A hand vise closes when a cone screws down a fixed stud. This part is that stud. Heights are from the underside of the block that holds it.

- Block: 10 mm high, 8 H6 hole right through, 90 degree countersink 9.4 mm across underneath. Nothing may stand out below.
- Cone: M8 x 1.25 internal thread, 11 mm long. The thread's lower end sits at 28.6 mm with the vise open and 15.1 mm shut, and may go 1.7 mm lower. Keep at least 7 mm engaged throughout.
- Above the block, lever edges come within 4.9 mm of the axis.
- The handle's bore ends at 41.4 mm at the lowest setting.
- Loads: 330 N upward pull, 0.2 N·m of thread friction, and 60 N sideways from a file 39.5 mm below the datum, with the cone end held.
- Damp hands; greased thread.
- Yearly need: 1,000.

Bending governs. With the vise open, the file acts 68 mm from the cone's thread: 60 x 68 = 4.1 N·m, or 154 MPa in the M8 root. Tempered 420 stainless yields near 700 MPa and resists damp hands, so I turn the stud from tempered bar and thread and part it off in the same set-up.

It enters from below. A 9 mm countersunk head sits flush and takes the pull. The shank is 8.03 mm, a press fit in the 8 mm hole, and holds against the thread's torque. The 8 mm thread passes through that hole first.

A plain collar reaches 12.8 mm, then a 6.2 mm relief gives the threading tool room. Its corners are R0.8, because this section bends too. The thread runs from 16 to 40 mm. That leaves 10.5 mm engaged when open, 10.1 mm shut and 8.4 mm at the lowest setting, and the end stays 1.4 mm short of the handle's bore. A chamfer at the top starts the cone.

CAD program (CadQuery, mm):

```python
"""Stud."""

from math import radians, tan
import cadquery as cq

BLOCK_H = 10
STUD_HOLE_D, SINK_D = 8, 9.4  # reamed, and countersunk from below for the stud's head
STUD_M = 8
STUD_L = 40
COLLAR_H = 2.8  # plain shank above the block
NECK_D, NECK_L, NECK_R, NECK_ANGLE = 6.2, 3.2, 0.8, 30  # thread relief
HEAD_D, SHANK_TIGHT, SHANK_LEAD = 9, 0.03, 0.1  # the head takes the pull, the pressed shank torque and bending
SHANK_D = STUD_HOLE_D + SHANK_TIGHT
NECK_Z, NECK_RAMP = BLOCK_H + COLLAR_H, (STUD_M - NECK_D) / 2 / tan(radians(NECK_ANGLE))

head, shank, stud, neck = HEAD_D / 2, SHANK_D / 2, STUD_M / 2, NECK_D / 2
section = [
    (0, 0), (head, 0), (head, SINK_D / 2 - head), (shank, SINK_D / 2 - shank), (shank, BLOCK_H - SHANK_LEAD),
    (stud, BLOCK_H), (stud, NECK_Z), (neck, NECK_Z), (neck, NECK_Z + NECK_L - NECK_RAMP), (stud, NECK_Z + NECK_L),
    (stud, STUD_L - stud + neck), (neck, STUD_L), (0, STUD_L),
]

result = (
    cq.Workplane("XZ")
    .polyline(section)
    .close()
    .revolve(360, (0, 0, 0), (0, 1, 0))
    .edges("%CIRCLE")
    .filter(lambda e: abs(e.radius() - neck) < 1e-4 and e.Center().z < NECK_Z + NECK_L)
    .fillet(NECK_R)
)
```
